Sixty of these pins a year join a link to the shells of a digging grab. The pin crosses a fork of two 20 mm plates, 55 mm apart inside, with 50.2 mm holes. The link between them turns on the pin in a hardened bush of 50 mm bore and 40 mm length, centred in the fork. On one outer face of the fork, an 8 mm thick locking flag with a 40.2 mm hole must be fixed to the pin. The load reaches 255 kN when one shell jams. Grease must reach the middle of the bush from an M10 x 1 nipple at the flag's end, as the pin works in wet grit.

Bending decides the steel. Each fork plate takes 127.5 kN, and with the load spread along the bush the moment is 127.5 × (37.5 - 10) mm = 3.5 kNm. A 50 mm pin then sees about 290 MPa, and up to about 330 MPa across the grease hole. Tempered 42CrMo4 yields at 650 MPa or more in this size. A 40 mm pin would see 560 MPa.

The body is ground to 49.92 mm and is 97 mm long, so it spans the fork's 95 mm and stands out 2 mm. A 39.92 mm step, 12 mm long, takes the flag, which is welded on.

A 9 mm bore runs in from the nipple's thread to a 5 mm cross hole at mid-length. Chamfers of 1.5 mm lead the pin in. It is turned, drilled, induction hardened where it bears, short of the flag's weld, and then ground.

CAD program (CadQuery, mm):

```python
"""Link pin."""

import cadquery as cq

PIN = 40
PIN_PLAY = 0.08
EYE_T = 50
LUG_T = 20
SIDE_PLAY = 2.5
LINK_PIN = 50
FORK = EYE_T / 2 + SIDE_PLAY + LUG_T / 2  # middle of an eye to the middle of the plates beside it
SHORT_GRIP = 2 * FORK + LUG_T
PIN_OUT = 12
PIN_TIP = 2
GREASE_WAY, GREASE_HOLE, NIPPLE_TAP = 9, 5, 8

grip = SHORT_GRIP
d = LINK_PIN

pin = (
    cq.Workplane("XY")
    .circle((d - PIN_PLAY) / 2)
    .extrude(-(grip + PIN_TIP))
    .union(cq.Workplane("XY").circle((PIN - PIN_PLAY) / 2).extrude(PIN_OUT))
    .faces("<Z or >Z")
    .edges()
    .chamfer(1.5)
)

# The blind thread for the nipple, with the drilling that leads on from it
pin = (
    pin.faces(">Z")
    .workplane(origin=(0, 0, PIN_OUT))
    .hole(GREASE_WAY, PIN_OUT + grip / 2 + GREASE_HOLE)
    .faces(">Z")
    .workplane(origin=(0, 0, PIN_OUT))
    .hole(10, NIPPLE_TAP)
)

grease_hole = (
    cq.Workplane("YZ", origin=(0, 0, -grip / 2))
    .circle(GREASE_HOLE / 2)
    .extrude(d / 2)
)

result = pin.cut(grease_hole)
```
